On a board conveyor of adjustable width, the rear rail moves, and something must travel with it to press the board's rear edge up under the rail's lip. y runs from that rail's face toward the board, heights from the bed. The lip's underside is at 164.6 and reaches to y 5; the belt fills y 0.2 to 3.2. The push comes from a lifting table, 151 wide with its top at 59, which rises 40 with 245 N. Two screw heads, 9.5 wide and 2.75 high, stand on its middle line. For guidance the rail's foot has two upright grooves, 3.2 wide, y 3.5 to 6.7, from height 32 to 68; their floors are 177 apart and their mouths 167. The part slides along the table when the rail moves, and must sink by itself when the table does. Indoors, 600 a year.

A flat plate standing on edge does it: 3 mm stainless 304, laser-cut. Bare stainless needs no paint, which would eat into the grooves' play of 0.1 mm on each face. Its top edge lies at 164.6 - 40 = 124.6 when down, so the table's full stroke would just bring it to the lip, and any board is pinched before that. The plate is 176 wide, which leaves 0.5 beside each groove's floor. A cut-out 155 wide lets it straddle the table, with 2 mm on each side. The legs that remain are 10.5 wide and reach down to height 3; raised, they still stand 68 - 43 = 25 mm deep in the grooves. Where the top meets the underside of the belt's upper run, at height 158, the legs stand 31.6 deep, and the grooves' play lets the top lean 0.1 + 90 x 0.2 / 31.6 = 0.67 mm toward the belt, which is only 0.4 away: a square edge could catch 0.27 under it. So the top edge has a bevel of 0.5 mm at 45° on the rail's side, milled after the laser cutting. Even at full lean its tip passes 0.4 + 0.5 - 0.67 = 0.23 clear of the belt, and the slope slides past. The flat that is left reaches 5 - 4.1 = 0.9 under the lip, just more than the 0.1 + 96.6 x 0.2 / 25 = 0.87 that the raised bar can lean the other way. A notch 14 wide and 4 high passes over the screw heads. The bar weighs 12,670 mm² x 3 mm x 0.0079 g/mm³ = 300 g, and sinks by its own weight.

The part in CadQuery (millimetres):

```python
"""Narrow clamp bar. The rail's face is y = 0, but y runs the other way than in the brief: the board lies toward -y."""

import cadquery as cq

NARROW = 325
MODULE_GAP = 5
FRAME_INSET = 4.5
BELT_Y = (0.2, 3.2)
LIP_Z = 164.6
LIFT_TOP = 56
LIFT_STROKE = 40
BACKUP_T = 3


def skin_half(size):
    return (size - MODULE_GAP) / 2


def frame_half(size):
    return skin_half(size) - FRAME_INSET


BACKUP_Y = BELT_Y[1] + 0.4
BACKUP_Z = LIP_Z - LIFT_STROKE
CLAMP_BAR_Y = (-BACKUP_Y - BACKUP_T, -BACKUP_Y)
BAR_GROOVE_DEPTH = 5
TOP_BEVEL = 0.5  # leads the leaning top past the belt


def lead_x(size):
    return frame_half(size) - 55


def arch_half(size):
    return lead_x(size) - 17


def backup_half(size):
    return lead_x(size) - 25


def plate(half, bottom, top, radius):
    """A plate as thick as the bar, centred on x, with rounded corners."""
    return (
        cq.Workplane("XZ", origin=(0, CLAMP_BAR_Y[1], 0))
        .center(0, (bottom + top) / 2)
        .rect(2 * half, top - bottom)
        .extrude(CLAMP_BAR_Y[1] - CLAMP_BAR_Y[0])
        .edges("|Y")
        .fillet(radius)
    )


def bevel_wedge():
    """What the bevel takes from the top edge, on the rail's side."""
    y, z, b = CLAMP_BAR_Y[1], BACKUP_Z, TOP_BEVEL
    return (
        cq.Workplane("YZ")
        .polyline([(y + b, z - 2 * b), (y + b, z + b), (y - 2 * b, z + b)])
        .close()
        .extrude(NARROW / 2, both=True)
    )


size = NARROW

result = (
    plate(arch_half(size) + BAR_GROOVE_DEPTH - 0.5, 3, BACKUP_Z, 1)
    .cut(plate(backup_half(size) + 2, -10, LIFT_TOP + BACKUP_T, 2))
    .cut(plate(7, LIFT_TOP + BACKUP_T - 4, LIFT_TOP + BACKUP_T + 4, 2))
    .cut(bevel_wedge())
)
```
